A brushless alternator feeds its field from a small exciter, whose rotating iron is wanted here. It turns at 1,800 rpm inside an eight-pole stator of 232 mm bore and 60 mm length, with a 1 mm air gap, and sits on a 90 mm shaft whose key is 25 mm wide and stands 5.6 mm above the shaft's surface. It carries a three-phase winding in one layer, of 1.5 mm wires; two insulated leads, 6.5 mm thick, must pass lengthwise through the iron about 64 mm from the axis, on opposite sides and square to the key, cooling air should pass as well, and the need is 300 a year.

Eight poles at 1,800 rpm make 120 Hz in this iron, so it is built from 0.5 mm electrical steel sheets. At 120 sheets a core, 300 cores take 36,000 a year, enough for a stamping die that also interlocks them.

The core is 230 mm in diameter, for the 1 mm gap, and 60 mm long like the stator. It has 24 slots, one for each phase under each pole. They are 11 mm wide and 24 mm deep, with 3.5 mm mouths that let the 1.5 mm wires in. Epoxy powder insulates them.

The bore is honed to 89.96 mm and presses on the shaft with 0.04 mm, so the core cannot work loose. The keyway clears the key's top by 0.4 mm, so the press fit alone centres the core.

Six 14 mm holes lie 64 mm from the axis. Two take the leads, and the other four let air through. Between them and the slots 17 mm of iron remain for the flux.

The model, in FreeCAD:

```python
"""Exciter rotor core."""

import math
import FreeCAD as App
import Part
from FreeCAD import Vector

CORE_Z = 315
CORE_L = 430
SLOT_MOUTH = 3.5
PRESS, LIGHT_PRESS = 0.04, 0.02  # interference of the shrunk and pressed seats
EXCITER_Z = 830
EXCITER_L = 60
EXCITER_BORE = 232
EXCITER_GAP = 1
EXCITER_SLOTS = (24, 11, 88, 112)
EXCITER_VENTS, EXCITER_VENT_D, FIELD_LEAD_R = 6, 14, 64
BEARING_BORE = 70
SHAFT_D = (100, 110, 120, 136, 100, 90, 84, BEARING_BORE + LIGHT_PRESS, 60)  # hub, blower, poles, collar, neck, exciter, rectifier, bearing (m5), pilot exciter
KEYS = {"hub": (28, 16, 80, 35, SHAFT_D[0]), "core": (32, 18, 360, CORE_Z + CORE_L / 2, SHAFT_D[2]), "exciter": (25, 14, 50, EXCITER_Z + EXCITER_L / 2 + 2, SHAFT_D[5])}  # DIN 6885: width, height, length, middle, shaft


def polar(radius, angle):
    return (radius * math.cos(math.radians(angle)), radius * math.sin(math.radians(angle)))


def circle_of(diameter, count, start=0):
    return [polar(diameter / 2, start + 360 * k / count) for k in range(count)]


def holes(start, end, diameter, places):
    return [Part.makeCylinder(diameter / 2, end - start, Vector(x, y, start)) for x, y in places]


def keyway_top(seat):
    return key_floor(seat) + KEYS[seat][1] + 0.4


def keyway(seat, start, end):
    wide = KEYS[seat][0]
    return Part.makeBox(wide, keyway_top(seat), end - start, Vector(-wide / 2, 0, start))


def spokes(length, count, wide, inner, outer):
    spoke = Part.makeBox(outer - inner, wide, length, Vector(inner, -wide / 2, 0))
    return [spoke.rotated(Vector(0, 0, 0), Vector(0, 0, 1), 360 * k / count) for k in range(count)]


def key_floor(seat):
    _, high, _, _, shaft = KEYS[seat]
    return shaft / 2 - 0.6 * high


def slotted_core(diameter, bore, length, slots, mouth):
    body = Part.makeCylinder(diameter / 2, length).cut(Part.makeCylinder(bore / 2, length))
    body = body.cut(spokes(length, *slots))
    return body.cut(spokes(length, slots[0], SLOT_MOUTH, *mouth))


r = EXCITER_BORE / 2 - EXCITER_GAP
core = slotted_core(2 * r, KEYS["exciter"][4] - PRESS, EXCITER_L, EXCITER_SLOTS, (EXCITER_SLOTS[3] - 1, r + 1))
core = core.cut(keyway("exciter", 0, EXCITER_L))
core = core.cut(holes(0, EXCITER_L, EXCITER_VENT_D, circle_of(2 * FIELD_LEAD_R, EXCITER_VENTS)))  # for air and the two field leads

result = core.removeSplitter()
Part.show(result)
```
